In a robot's wrist, the casting itself encloses the gear. What is missing is the part that holds the motor and the gear's fixed cup. Datum: the face into which the gear cup's boss enters, z toward the output.

- Casting: ledge from z = −12.5 to −6.5, bore 59, inside a Ø71.4 room. Eight M3×12 screws come through it from behind on Ø65.5, with a 3 mm pin midway between two of them.
- Gear cup: Ø35 boss, entering 1.5 mm over a 0.1 mm shim; fourteen M3 screws on Ø28. Its body, Ø51 from z = 1 upward, flexes slightly and must not touch anything.
- Motor stator: Ø50, z = −26 to −12, bonded; windings 4 mm beyond each end.
- Shaft: Ø17, with a seal 17 × 23 × 3 against gear grease.
- Rear cover: seats at z = −47.5, Ø58.6, with a 1.5 mm spigot in the stator's bore; four M2.5 screws on Ø54.3, at 15°, 75°, 195° and 255° about z, where the casting's pin is at 90°.

Peak torque 84 N m. 400 a year.

Stator, seal and gear cup must share one axis, so one turned part carries them all. 6061 also leads the motor's heat into the casting.

A 7 mm bulkhead separates gear and motor. Its front has a Ø35 recess for the cup's boss and fourteen M3 threads; its back has the seal's Ø23 seat. Round it a Ø71 flange stands forward to z = 4.5 and forms a 53 mm well for the cup's closed end.

The flange's rear face rests on the ledge. A short pilot of Ø58.94 centres the can in the 59 mm bore; behind it the can is relieved to Ø58.6, so it slides in easily. Eight M3 screws at 3.2 kN hold 8 × 3.2 × 0.15 × 32.75 = 126 N m by friction, against 84.

The stator's bore is 50.05 mm and ends at a shoulder of Ø48 that sets its depth. The can's wall there is 4.3 mm, which still takes the M2.5 threads at its end.

The model, in CadQuery:

```python
"""Wrist motor can. Bulkhead and motor can of J6 and J7, whose gear room is the wrist housing itself."""

import math
import cadquery as cq

LINK_PLAY = 0.06  # comes off large spigots in turned or bored seats (H8/f8)
LEAD_IN = 0.5
PITCH = {2.5: 0.45, 3: 0.5}
BOSS_RECESS = 1.5  # centres the flexspline
SHIM = 0.1  # diamond-coated, under the flexspline: friction 0.5
CAN_RELIEF = 0.4  # a motor can is so much thinner behind its pilot
BRAKE_ROOM, BRAKE_LENGTH = 2, 14
CARRIER_SPIGOT, CARRIER_SCREWS = 1.5, (60, 120, 240, 300)

# J5, J6 and J7
seat = 6.5
spline_d = 70
well_d, well_depth = 53, 4.5
boss_inner, boss_outer = 20, 35
cup_count, cup_circle, cup_screw = 14, 28, 3
motor_d, stack, winding = 50, 14, 4
can_d, bulkhead = 59, 7
seal_d, seal_w = 23, 3
clock = -45

stator_z = -bulkhead - 1 - winding
stack_z = stator_z - stack
brake_z = stack_z - winding - BRAKE_ROOM
carrier_z = brake_z - BRAKE_LENGTH
end_z = carrier_z - CARRIER_SPIGOT
room, tail = spline_d + 1.4, can_d - CAN_RELIEF

# Wrist mount
mount_circle, mount_count, ledge = 65.5, 8, 6
mount_screw, mount_screw_length = 3, 12
dowel, pin = 3, 10


def turned(*corners):
    """A turned shape from half its section. A corner is (diameter, z); a third number is its chamfer."""
    places = [cq.Vector(d / 2, z) for d, z, *_ in corners]
    points = []
    for i, (_, _, *edge) in enumerate(corners):
        corner = places[i]
        if edge:
            for neighbour in (places[i - 1], places[(i + 1) % len(places)]):
                points.append(corner + (neighbour - corner).normalized() * edge[0])
        else:
            points.append(corner)
    return cq.Workplane("XZ").polyline([(p.x, p.y) for p in points]).close().revolve(360, (0, 0), (0, 1))


def hole_cutter(d, depth, thread=0, point=140):
    """A pointed hole going down from the origin. With a thread depth, d is the thread's size."""
    end = round(d - PITCH[d], 2) if thread else d
    tapped = [(d, -thread), (end, -thread)] if thread else []
    tip = -depth - round(end / 2 / math.tan(math.radians(point / 2)), 3)
    return turned((0, 0.2), (d, 0.2), *tapped, (end, -depth), (0, tip)).val()


# From the rear end to the bulkhead's face: room for the brake, stator seat, shaft seal's seat, and the recess for the flexspline
stator_seat, stator_ledge, floor = motor_d + 0.05, motor_d - 2, -BOSS_RECESS - SHIM
motor_room = [
    (stator_seat, end_z, 0.3), (stator_seat, stator_z), (stator_ledge, stator_z), (stator_ledge, -bulkhead),
    (seal_d, -bulkhead, 0.3), (seal_d, seal_w - bulkhead), (boss_inner, seal_w - bulkhead),
    (boss_inner, floor), (boss_outer, floor), (boss_outer, 0, 0.3),
]
well = [(well_d, 0), (well_d, well_depth, LEAD_IN)]
flange = [(room - 0.4, well_depth, 0.3), (room - 0.4, -seat, 0.3)]

# What a casting's ledge centres, and the motor can behind it
pilot_d, pilot_end = can_d - LINK_PLAY, -seat - ledge + 1
can_pilot = [(pilot_d, -seat), (pilot_d, pilot_end), (tail, pilot_end - 1), (tail, end_z, 0.3)]

can = turned(*motor_room, *well, *flange, *can_pilot)

# Cup screws, through the bulkhead
cup_holes = (
    cq.Workplane("XY")
    .polarArray(cup_circle / 2, 180 / cup_count, 360, cup_count)
    .circle(cup_screw / 2)
    .extrude(-bulkhead - 1)
)

# Carrier screws, in the drive board's frame: its z points rearward
clock_angle = math.radians(clock)
rear = cq.Plane(origin=(0, 0, end_z), xDir=(math.cos(clock_angle), math.sin(clock_angle), 0), normal=(0, 0, -1))
carrier_radius = (motor_d + tail) / 4
carrier_cutter = hole_cutter(2.5, 8, thread=6.5)
carrier_holes = (
    cq.Workplane(rear)
    .pushPoints([
        (carrier_radius * math.cos(math.radians(a)), carrier_radius * math.sin(math.radians(a)))
        for a in CARRIER_SCREWS
    ])
    .eachpoint(lambda loc: carrier_cutter.moved(loc), useLocalCoordinates=True)
)

# Mount screws and dowel, from the flange's rear face; x points to the dowel
mount = cq.Plane(origin=(0, 0, -seat), xDir=(0, 1, 0), normal=(0, 0, -1))
thread = mount_screw_length - ledge + 1.5
mount_cutter = hole_cutter(mount_screw, thread + 1.5, thread=thread, point=118)
mount_holes = (
    cq.Workplane(mount)
    .polarArray(mount_circle / 2, 22.5, 360, mount_count)
    .eachpoint(lambda loc: mount_cutter.moved(loc), useLocalCoordinates=True)
)
dowel_cutter = hole_cutter(dowel - 0.02, pin / 2 + 1, point=118)
dowel_hole = (
    cq.Workplane(mount)
    .pushPoints([(mount_circle / 2, 0)])
    .eachpoint(lambda loc: dowel_cutter.moved(loc), useLocalCoordinates=True)
)

result = can.cut(cup_holes).cut(carrier_holes).cut(mount_holes).cut(dowel_hole)
```
